This block on the rear of a cylinder's rod carries the stroke's end stops.
- Datum: the rod's axis and its rear end.
- Rod: hardened, 7.96 mm across. The block ends flush with it, must come off again, and mustn't mark it.
- Fixed stop: a hard 6 mm tip meets the rear face 9.5 mm above the axis.
- Travelling stop: an M8 x 1 screw through the block, 10.5 mm below the axis, its nut locked to 5 N m. A fitter must be able to hold the block meanwhile.
- A flat aluminium surface 14 mm above the axis, 23 mm wide, runs along the travel. The rod mustn't turn more than 1.5°.
- Room: 11.5 mm to each side, 19 mm below, 10 mm forward.
- Load: 265 N steady, blows of 1 kN.
- 1,500 a year.

A set screw would mark the rod, so the block is slit and clamps round it with an M4 x 16 screw. At 2.8 N m the screw pulls with about 3.5 kN. I estimate that the rod then holds 1.8 kN, nearly twice the blow; that is to be tested.

The block is 8 mm thick, milled from 42CrMo4 bar, with its strike face hardened. The rod's hole is ground to 7.97 mm.

Its top is 20 mm wide and stands 13.8 mm above the axis, 0.2 mm under the flat surface. With 0.5 mm corners it touches after asin(0.2 / 9.5) = 1.2°.

Below the top, one side is stepped in by 3 mm. This makes the clamp's moving ear 6.5 mm thick, so that it gives more easily. It also keeps the screw's head within the room at that side, and leaves two flats 17 mm apart for a spanner while the nut is locked.

The model, in OpenSCAD:

```openscad
// Travel stop. Lies as in the drive: x = 0 is its front face, and the rod runs along x.

$fn = 96;
eps = 0.01;

M4 = [4, 0.7];
M8_FINE = [8, 1];
EDGE_BREAK = 0.3;
ROOT_RADIUS = 0.5;
HEIGHT = 40;
WINDOW_TOP = 14;
MOVING_STOP_Z = -10.5;
ROD_SEAT_D = 8;
ROD_PLAY = 0.04;
ROD_D = ROD_SEAT_D - ROD_PLAY;
ROD_GRIP_D = ROD_D + 0.01;  // the travel stop's clamp
BLOCK_WIDTH = 20;
BLOCK_THICK = 8;
BLOCK_FOOT = -17;
BLOCK_CORNER = 0.5;
BLOCK_TOP = WINDOW_TOP - 0.2;
// a step in one side: it thins the ear that gives, sinks the screw's head, and leaves flats for a 17 mm spanner
CLAMP_SEAT = 7;
CLAMP_SEAT_TOP = 11.3;
CLAMP_Z = 7.3;
CLAMP_HOLE_D = 4.5;
SLIT = 1;

// Extrudes a profile drawn in y and z along x
module along_x(from, to) {
    translate([from, 0, 0])
        rotate([90, 0, 90])
            linear_extrude(to - from)
                children();
}

module outline() {
    height = BLOCK_TOP - BLOCK_FOOT;
    translate([0, BLOCK_FOOT + height / 2])
        hull() {
            square([BLOCK_WIDTH - 2 * BLOCK_CORNER, height], center = true);
            square([BLOCK_WIDTH, height - 2 * BLOCK_CORNER], center = true);
        }
}

module blank() {
    hull() {
        along_x(EDGE_BREAK, BLOCK_THICK - EDGE_BREAK)
            outline();
        along_x(0, BLOCK_THICK)
            offset(delta = -EDGE_BREAK)
                outline();
    }
}

// Hole through the block along x, countersunk at 90 degrees on both faces
module countersunk_hole(r, sink_r) {
    sink = sink_r - r;
    rotate([0, 90, 0])
        rotate_extrude()
            polygon([
                [0, -eps],
                [sink_r + eps, -eps],
                [r, sink],
                [r, BLOCK_THICK - sink],
                [sink_r + eps, BLOCK_THICK + eps],
                [0, BLOCK_THICK + eps]
            ]);
}

difference() {
    blank();

    countersunk_hole(ROD_GRIP_D / 2, ROD_SEAT_D / 2 + EDGE_BREAK);
    translate([0, 0, MOVING_STOP_Z])
        countersunk_hole(M8_FINE[0] / 2, M8_FINE[0] / 2 + EDGE_BREAK);

    // Clamp: the slit, the step, and the screw's way across them
    along_x(-eps, BLOCK_THICK + eps) {
        translate([-SLIT / 2, 0])
            square([SLIT, BLOCK_TOP + eps]);
        translate([-CLAMP_SEAT - BLOCK_WIDTH / 2, CLAMP_SEAT_TOP - HEIGHT])
            offset(r = ROOT_RADIUS)
                offset(delta = -ROOT_RADIUS)
                    square([BLOCK_WIDTH / 2, HEIGHT]);
    }
    translate([BLOCK_THICK / 2, -CLAMP_SEAT - eps, CLAMP_Z])
        rotate([-90, 0, 0]) {
            cylinder(h = CLAMP_SEAT + eps, d = CLAMP_HOLE_D);
            cylinder(h = BLOCK_WIDTH, d = M4[0]);
        }
}
```
